A 1.5 kg combat robot carries a spinning ring at its nose. This part is the fixed axle, and both its ends also serve as the nose's foot. Heights are from the underside of the lower plate, z = 0.

- Two 4 mm plates, at z = 0 to 4 and 37 to 41, have 8.1 mm holes. Between them stands a hardened sleeve, 12 mm outside and 8.1 mm inside, which takes the bending.
- An M8 lock nut, 9.2 mm high, seats at z = 41 and is tightened to 5 N m.
- A hit puts 2.22 kN sideways into the lower plate and 1.78 kN into the upper.
- Landings put 150 N on either end, on a gritty floor.
- The wheels, 18.5 mm in radius, are centred 105 mm behind, at z = 0 and z = 41.
- The weapon reaches 127 mm ahead with its underside at z = 15.5, and needs 6 mm over the floor when upright.
- Upside down, the nut must stay off the floor.
- Mass is critical. Three a year.

The axle clamps, resists shear and slides on the floor, while the sleeve does the bending. That allows a hollow part, turned from pre-hardened 42CrMo4.

The head is 16 mm across and 7 mm high to the dome's tip, of which the bore and its rounded rim leave 6.4 mm. The dome radius is 12 mm so that the head's outer corner stays off the floor. The robot then leans about 6° and the weapon clears the floor by about 8 mm. Two flats, 13 mm apart, take a spanner below a 1.5 mm collar.

A 5 mm bore runs from the head to z = 36. It stops short of the upper plate at z = 37, so the shear plane there is solid. At the lower plate the tube has 30.6 mm² of section: 2,220 / 30.6 = 73 MPa.

The bore also removes the spot on which a whole dome would slide. At a lean of 6.3° that spot lies 12 × sin 6.3° = 1.3 mm from the axis, inside the bore's radius of 2.5 mm, so with a plain bore the robot would scrape along on a sharp rim. The rim is therefore rounded to a 1 mm radius. The robot leans 6.4° on it and slides on the rounding, 2.5 + 1 + 1 × sin 6.4° = 3.6 mm from the axis.

The nut's 5 N m makes about 5 / (0.2 × 0.008) = 3.1 kN, or 102 MPa in the bored shank and 97 MPa in the 6.4 mm thread relief. The thread runs on to z = 55, 4.8 mm past the nut, so the axle's end touches the floor when inverted.

The part in build123d (millimetres):

```python
"""Axle."""

from math import radians, tan
from build123d import *

DOWN = (Align.CENTER, Align.CENTER, Align.MAX)
LEFT, RIGHT = -1, 1
SIDES = (LEFT, RIGHT)
AXLE_D = 8
AXLE_SHANK = 40.2
AXLE_L = 55
AXLE_BORE, AXLE_BORE_TO = 5, 36  # drilled from the head to make the weight: the sleeve takes the bending
RELIEF_W, RELIEF_D = 2, 6.4
SKID_D, SKID_H, SKID_R, SKID_FLATS, SKID_COLLAR = 16, 7, 12, 13, 1.5  # the axle's domed head is the nose skid
SKID_RIM_R = 1  # rounds the bore's rim, on which the robot slides
SKID_CENTRE = SKID_R - SKID_H


def turned(*corners):
    """Half a section for a revolve about Z, from (radius, z) corners."""
    with BuildSketch(Plane.XZ) as section:
        Polygon(*corners, align=None)
    return section.sketch


R, head, neck = AXLE_D / 2, SKID_D / 2, RELIEF_D / 2
rim = SKID_CENTRE - (SKID_R**2 - head**2) ** 0.5
bore = turned((0, -SKID_H), (AXLE_BORE / 2, -SKID_H), (AXLE_BORE / 2, AXLE_BORE_TO - AXLE_BORE / 2 / tan(radians(70))), (0, AXLE_BORE_TO))
with BuildPart() as axle:
    with BuildSketch(Plane.XZ):
        with BuildLine():
            Polyline((head, rim), (head, 0), (R, 0), (R, AXLE_SHANK), (neck, AXLE_SHANK), (neck, AXLE_SHANK + RELIEF_W),
                     (R, AXLE_SHANK + RELIEF_W), (R, AXLE_L - 0.8), (R - 0.8, AXLE_L), (0, AXLE_L), (0, -SKID_H))
            RadiusArc((0, -SKID_H), (head, rim), -SKID_R)
        make_face()
    revolve(axis=Axis.Z)
    revolve(bore, Axis.Z, mode=Mode.SUBTRACT)
    fillet(axle.edges().sort_by(Axis.Z)[0], SKID_RIM_R)
    with Locations([(0, side * (SKID_FLATS + SKID_D) / 2, -SKID_COLLAR) for side in SIDES]):  # spanner flats
        Box(SKID_D, SKID_D, SKID_H, align=DOWN, mode=Mode.SUBTRACT)

result = axle.part
```
